An upright stands on a horizontal rail in a desktop engraver, and the corner in front of it needs stiffening. Take the datum where the upright's front face meets the rail's top face. Both profiles are 20 mm wide, with a slot for M5 nuts along the middle of each face.

A corner bracket already fills the first 28 mm along both faces. From 110 mm up, the upright's face is taken by a rod support. The rail is free forwards.

When somebody lifts the machine by its top, the corner tries to open with 2.9 N m. Allow double for a jerk. The part goes on after the upright stands, with the screwdriver coming from above and from the front. M5 washers are 10 mm across. Indoor use; 6,000 a year.

I span the corner with a diagonal, since a filled triangle would only add plastic and sink marks. At 6,000 a year an ABS moulding pays for its tool.

The foot screw is 69 mm ahead of the upright and the head screw 86 mm above the rail. The whole part ends at 95 mm, below the rod support, and passes outside the bracket. At that height the doubled moment pulls with 5.8 / 0.086 = 67 N, while an M5 screw at 0.8 N m clamps with about 800 N.

The diagonal is 20 mm deep and opened into a truss, with chords just under 3 mm and webs of about 2 mm. It is drafted both ways from its middle plane, but foot and head stay flat to seat on the profiles. Each screw bears through its washer on 5 mm of plastic in a 10.6 mm counterbore. Four small cored holes round each counterbore thin the thick ends.

CAD program (CadQuery, mm):

```python
"""Brace. Lies flat: x runs back to the upright's face, y up from the rail. It is drafted both ways from its middle; foot and head are flat."""

import math
import cadquery as cq

PROFILE = 20
M5_CLEAR = 5.5
M5_HEAD_ROOM = 10.6  # takes a washer
M5_GRIP = 5  # the plastic under an M5 x 10 and its washer; at 0.8 N m it bears 15 MPa
DRAFT = 1
CORE_DRAFT = 0.6  # of the truss openings, the screw holes, their counterbores and the small cored holes
BRACE_RUN = 79
BRACE_RISE = 95
BRACE_TOE = 7
BRACE_ANGLE = 51
BRACE_DEPTH = 20
BRACE_FOOT_HOLE = 69
BRACE_HEAD_HOLE = 86
TRUSS_START = 26
TRUSS_PITCH = 17.5
TRUSS_LEAN = 10
TRUSS_BAYS = 5
TRUSS_CHORD = 2.8
TRUSS_WEB = 1.8
TRUSS_CORNER = 0.5
BRACE_PIN = 3.2  # four core the foot from below and four the head from behind, round each counterbore
BRACE_PIN_GRID = (10.4, 13)
BRACE_PIN_DEPTHS = [(7, 18), (7, 15)]  # of the foot and the head: toward the brace's end, toward its middle
SIDES = (-1, 1)


def polar(radius, degrees):
    return radius * math.cos(math.radians(degrees)), radius * math.sin(math.radians(degrees))


def lean(height, degrees=CORE_DRAFT):
    """How far a drafted face moves aside over its height."""
    return height * math.tan(math.radians(degrees))


def cored_bore(floor, way, d, depth):
    """A drafted round room from the point floor along way, d across at the floor."""
    return cq.Solid.makeCone(d / 2, d / 2 + lean(depth), depth, floor, way)


BRACE_SEATS = [
    cq.Plane((-BRACE_FOOT_HOLE, M5_GRIP, PROFILE / 2), xDir=(1, 0, 0), normal=(0, 1, 0)),
    cq.Plane((-M5_GRIP, BRACE_HEAD_HOLE, PROFILE / 2), xDir=(0, -1, 0), normal=(-1, 0, 0)),
]


def brace_pins(seat, depths):
    """The four cored holes round a counterbore."""
    return [
        cq.Solid.makeCone(
            BRACE_PIN / 2,
            BRACE_PIN / 2 - lean(depth),
            depth,
            seat.toWorldCoords((side * BRACE_PIN_GRID[0] / 2, row * BRACE_PIN_GRID[1] / 2, -M5_GRIP)),
            seat.zDir,
        )
        for side, depth in zip(SIDES, depths)
        for row in SIDES
    ]


along, down = cq.Vector(*polar(1, BRACE_ANGLE)), cq.Vector(*polar(1, BRACE_ANGLE - 90))
toe, middle = cq.Vector(-BRACE_RUN, BRACE_TOE), (0, 0, PROFILE / 2)
under, wall = toe + down * BRACE_DEPTH, TRUSS_CHORD + TRUSS_CORNER
nodes = [
    toe + along * (TRUSS_START + k * TRUSS_PITCH + shift) + down * depth
    for k in range(-2, TRUSS_BAYS)
    for shift, depth in ((0, TRUSS_CHORD - TRUSS_WEB / 2), (TRUSS_LEAN, BRACE_DEPTH - TRUSS_CHORD + TRUSS_WEB / 2))
]

windows = cq.Workplane("XY")
for corners in zip(nodes[1:], nodes[2:], nodes[3:]):
    windows = (
        windows.polyline(corners)
        .close()
        .offset2D(-TRUSS_WEB / 2 - TRUSS_CORNER, "intersection")
        .extrude(PROFILE / 2)
    )
window_run = BRACE_FOOT_HOLE - M5_HEAD_ROOM / 2 - 2 * wall
window_rise = BRACE_HEAD_HOLE - M5_HEAD_ROOM / 2 - wall - M5_GRIP
windows = windows.intersect(
    cq.Workplane("XY")
    .box(window_run, window_rise, PROFILE / 2, centered=False)
    .translate((-wall - window_run, M5_GRIP, 0))
)
openings = (
    windows.faces("<Z")
    .wires()
    .toPending()
    .offset2D(TRUSS_CORNER)
    .extrude(PROFILE / 2, taper=CORE_DRAFT, combine=False)
)

brace = (
    cq.Workplane("XY", origin=middle)
    .polyline([
        (-BRACE_RUN, -1),
        under - along * ((under.y + 1) / along.y),
        under - along * ((under.x - 1) / along.x),
        (1, BRACE_RISE),
        toe + along * ((BRACE_RISE - BRACE_TOE) / along.y),
        toe,
    ])
    .close()
    .extrude(PROFILE / 2, taper=DRAFT)
    .mirror("XY", middle, union=True)
    .intersect(
        cq.Workplane("XY")
        .box(2 * BRACE_RUN, 2 * BRACE_RISE, PROFILE, centered=False)
        .translate((-2 * BRACE_RUN, 0, 0))
    )
    .cut(openings)
    .cut(openings.mirror("XY", middle))
)
for seat, depths in zip(BRACE_SEATS, BRACE_PIN_DEPTHS):
    brace = brace.cut(cored_bore(seat.origin, seat.zDir * -1, M5_CLEAR, M5_GRIP))
    brace = brace.cut(cored_bore(seat.origin, seat.zDir, M5_HEAD_ROOM, 2 * BRACE_DEPTH))
    for pin in brace_pins(seat, depths):
        brace = brace.cut(pin)

result = brace
```
